A film heater warms wipes through a 2 mm ABS plate, but it heats unevenly: it is 37 mm wide at the two ends of the outlet and under 9 mm wide along its sides. Design the part that goes between heater and plate and evens this out.

All sizes are centred on the outlet. The part lies in a pan with a flat floor of about 166 x 104 mm and corners of about 31 mm radius. In the middle stands a chimney of 66.8 x 76.8 mm, corners 21.4 mm, with a 0.5 mm fillet at its foot. Two pins, 3 mm across and 2 mm high, stand on the long axis at ±76 mm. The heater measures 144 x 98 mm, with a 70.6 x 80.6 mm opening, and is stuck on top.

It gives 10 W and runs at 50 °C, starting from room temperature. 60,000 a year.

Heat has to travel sideways, from the heater's wide ends into the narrow strips beside the outlet. Aluminium 1050 conducts it about a thousand times better than the ABS below, and 0.8 mm of it is still cheap and light.

The outline is 164 x 102 mm with 30 mm corners, about 1 mm clear of the pan's edge. It reaches past the heater all round, so the plate is warmed over a larger area. The opening of 68.6 x 78.6 mm clears the chimney by 0.9 mm and its fillet too, and the heater is supported up to its own edge.

The pin holes are 3.8 mm for 3 mm pins. Between ABS and aluminium, 152 mm apart and warmed by 28 K, the mismatch is about 0.25 mm, which this play takes up.

A flat sheet with round corners, and holes more than two thicknesses from any edge, is pierced and blanked in one stroke.

The part in OpenSCAD (millimetres):

```openscad
// Heat spreader.

$fn = 96;

WELL = [56, 66, 16];  // length, width, corner radius
COLLAR = 3.3;
SPREADER = [164, 102, 30];
SPREADER_T = 0.8;
DOWEL_X = 76;
DOWEL_HOLE = 3.8;

function grown(size, by) = [size[0] + 2 * by, size[1] + 2 * by, size[2] + by];

SPREADER_HOLE = grown(WELL, COLLAR + 3);

module rounded_plate(size) {
    radius = size[2];
    offset(r = radius)
        square([size[0] - 2 * radius, size[1] - 2 * radius], center = true);
}

// Evens out the heat
linear_extrude(height = SPREADER_T)
    difference() {
        rounded_plate(SPREADER);
        rounded_plate(SPREADER_HOLE);
        for (x = [-DOWEL_X, DOWEL_X])
            translate([x, 0])
                circle(d = DOWEL_HOLE);
    }
```
